A shallow rack-mounted box is open underneath. This part closes it and braces its two ends, which otherwise hang from the top alone.

Datum: centre of the box's underside, at the lower face of its two inward lips; x along the box, y across, z up.

- Lips: M3 threads at x 0, ±200 and y ±38.6. They end at x ±215.5.
- Box ends: inner faces 437.3 mm apart after coating, 95 mm deep, with 4 mm clearance holes at y ±12.5, ±37.5 and z 8.2, 33.2.
- M3 screws enter those holes from outside, their tips reaching x ±215.7. This part must hold them, in any hole.
- Inside height 41.4 mm; 1.5 mm free below the lips, screw heads included.
- Sideways load at each end: 50 N at the lower screws, over 42 mm of depth.
- Dry indoor air up to 50 °C; 3,000 a year.

Closing and bracing can be one piece: a flat plate with a flange turned up inside each box end. It is 1 mm DC01 steel, turret punched, folded and powder coated, which suits 3,000 a year without a press tool.

The flanges are 437.14 mm apart over their outsides before coating, so the coats fill the gap to the ends. Each has eight extruded M3 collars. They give 2.1 mm of thread where flat sheet gives 1 mm, and reach in to x ±216.5, which clears the lips by about 1 mm.

At the fold, 50 N acts on a lever of 8.7 mm. Over 39.3 mm, as the plate stops 2.7 mm inside the box's edge, that is 435/6.55 = 66 MPa, under 140 MPa yield.

Six countersunk holes take small 4.7 mm heads flush. The sink is 0.65 mm deep, so a third of the sheet stays under each head. The hole pattern is symmetric, so the plate fits either way round.

The model, in OpenSCAD:

```openscad
// Bottom plate. z = 0 is its lower face, 1 mm below the brief's datum.

$fn = 96;

WIDTH = 439.4;
DEPTH = 95.2;
HEIGHT = 43.4;
SHEET = 1.0;
BEND_R = 1.0;
CORNER_R = 1.5;
COAT = 0.065;  // powder, on each face
SEAM = 0.5;  // between the ends and the front and rear walls
RELIEF = 2.2;  // open corner where two bends meet
THREAD = 3.0;  // M3 in extruded collars, four turns long
COLLAR_H = 1.1;
END_PITCH = 25.0;
PLATE_W = WIDTH - 2 * (SHEET + 2 * COAT);  // the two coats fill the gap at each end
PLATE_D = DEPTH - 2 * (RELIEF + SEAM);
PLATE_H = 40.5;
PLATE_PITCH = 200.0;
PLATE_INSET = 9.0;
PLATE_HOLE = 3.4;
SMALL_HEAD = 4.7;
EPS = 0.01;

// Cylinders at the tapped collars of both ends, between two depths from the outer face inward.
module end_cylinders(diameter, from, to) {
    for (side = [0, 1], i = [-1.5 : 1.5], j = [-0.5, 0.5])
        mirror([side, 0, 0])
            translate([-PLATE_W / 2 + from, i * END_PITCH, HEIGHT / 2 + j * END_PITCH])
                rotate([0, 90, 0])
                    cylinder(d = diameter, h = to - from);
}

// Rectangle with its two lower corners rounded.
module bend_profile(width, bottom, top, r) {
    hull() {
        for (x = [-1, 1] * (width / 2 - r))
            translate([x, bottom + r])
                circle(r);
        translate([-width / 2, top - 1])
            square([width, 1]);
    }
}

// Sheet bent up at both ends, open past the top.
module channel() {
    rotate([90, 0, 0])
        linear_extrude(PLATE_D + 2, center = true)
            difference() {
                bend_profile(PLATE_W, 0, PLATE_H + 1, BEND_R + SHEET);
                bend_profile(PLATE_W - 2 * SHEET, SHEET, PLATE_H + 2, BEND_R);
            }
}

// Side view of the ends, with rounded upper corners.
module end_outline() {
    hull() {
        for (y = [-1, 1] * (PLATE_D / 2 - CORNER_R))
            translate([y, PLATE_H - CORNER_R])
                circle(CORNER_R);
        translate([-PLATE_D / 2, -1])
            square([PLATE_D, 1]);
    }
}

// Countersunk hole, with its head at the lower face.
module csk_hole() {
    translate([0, 0, -EPS]) {
        cylinder(d = PLATE_HOLE, h = SHEET + 2 * EPS);
        cylinder(d1 = SMALL_HEAD + 2 * EPS, d2 = 0, h = SMALL_HEAD / 2 + EPS);
    }
}

module plate() {
    difference() {
        union() {
            intersection() {
                channel();
                rotate([90, 0, 90])
                    linear_extrude(PLATE_W + 2, center = true)
                        end_outline();
            }
            end_cylinders(THREAD + SHEET, SHEET / 2, SHEET + COLLAR_H);
        }
        for (x = [-1, 0, 1] * PLATE_PITCH, y = [-1, 1] * (DEPTH / 2 - PLATE_INSET))
            translate([x, y, 0])
                csk_hole();
        end_cylinders(THREAD, -EPS, SHEET + COLLAR_H + EPS);
    }
}

plate();
```
